Oil pushes this piston outward in a wheel motor, and a roller in its outer end presses on a cam. Heights are from the roller's centre, outward positive; 32,000 pieces a year.

- Cylinder: 34 mm bore, 10.8 mm stroke. At the innermost position it runs from −28 to 7 mm; below −24 mm it widens to 34.5, where the ring must not go. From −9 mm outward a pocket in the block, 26.5 mm across the roller and 31.3 along it, clears the roller's corners, which stand 19 mm from the bore's axis, and guides its ends. The bore's wall on the two sides that take the side force stays whole.
- Ring: split, 34 mm outside, 2 wide, 1.5 thick.
- Roller: 22 mm diameter, 31 long, across the piston. It lies in a bought half shell of 12.05 mm outside radius, which reaches 12° above the centre on both sides and must not turn or lift out. Both slide in from the end.
- Cam: touches the roller 11 mm from its centre, sloping up to 26.5° either way.
- Peak load: 450 bar, giving 41 kN along the bore and 20 kN sideways at the roller's centre.

The side force decides the length. It acts at the roller's centre, so the full diameter runs from −25.4 to 1.6 mm, and for most of the stroke the bore can take the force there, not only at the foot.

Above that the top rounds off and tapers to 28 mm diameter at 4 mm. A square edge there would hit the cam's steepest flank.

The cradle has the shell's 12.05 mm radius. Above the shell's ends the slot narrows to 22.4 mm, leaving two lips of about 0.5 mm that stop the shell from turning or lifting.

The ring groove starts at −23.5 mm, just clear of the widened bore. The piston is 0.04 mm smaller than the bore.

I turn it from 42CrMo4 bar, mill and broach the cradle, then nitride it. Nitriding gives a hard skirt and keeps the broached size.

CAD program (OpenSCAD, mm):

```openscad
// Piston. The roller's centre is the origin. Two lips over the cradle keep the shell from turning.

$fn = 96;

BORE = 34;
ROLLER_D = 22;

// heights from the roller's centre
PISTON_D = BORE - 0.04;
PISTON_FOOT = -26;
PISTON_SKIRT = 2.5;
PISTON_TOP = 4;
PISTON_TOP_D = 28;
FOOT_CHAMFER = 0.6;
SKIRT_FILLET = 1.5;

RING_Z = -23.5;
RING_W = 2;
RING_T = 1.5;

SHELL_T = 1;
SHELL_R = ROLLER_D / 2 + 0.05;
SHELL_WRAP = 102;
CRADLE_R = SHELL_R + SHELL_T;
CRADLE_WRAP = SHELL_WRAP + 1;
LIP_GAP = ROLLER_D + 0.4;

function polar(r, angle) = [r * cos(angle), r * sin(angle)];

LIP_Z = polar(CRADLE_R, CRADLE_WRAP - 90)[1];

// the fillet between the skirt and the sloping crown
CROWN_TURN = atan2((PISTON_D - PISTON_TOP_D) / 2, PISTON_TOP - PISTON_SKIRT);
FILLET_CENTRE = [PISTON_D / 2 - SKIRT_FILLET, PISTON_SKIRT - SKIRT_FILLET * tan(CROWN_TURN / 2)];
FILLET_STEPS = 16;

module body() {
    rotate_extrude()
        polygon(concat(
            [
                [0, PISTON_FOOT],
                [PISTON_D / 2 - FOOT_CHAMFER, PISTON_FOOT],
                [PISTON_D / 2, PISTON_FOOT + FOOT_CHAMFER]
            ],
            [for (i = [0 : FILLET_STEPS]) FILLET_CENTRE + polar(SKIRT_FILLET, CROWN_TURN * i / FILLET_STEPS)],
            [
                [PISTON_TOP_D / 2, PISTON_TOP],
                [0, PISTON_TOP]
            ]
        ));
}

module ring_groove() {
    floor_r = BORE / 2 - RING_T - 0.2;
    rotate_extrude()
        translate([floor_r, RING_Z])
            square([BORE - floor_r, RING_W]);
}

module cradle() {
    rotate([90, 0, 0])
        linear_extrude(height = 2 * BORE, center = true) {
            difference() {
                circle(CRADLE_R);
                translate([-BORE, LIP_Z])
                    square([2 * BORE, BORE]);
            }
            translate([-LIP_GAP / 2, 0])
                square([LIP_GAP, BORE]);
        }
}

difference() {
    body();
    ring_groove();
    cradle();
}
```
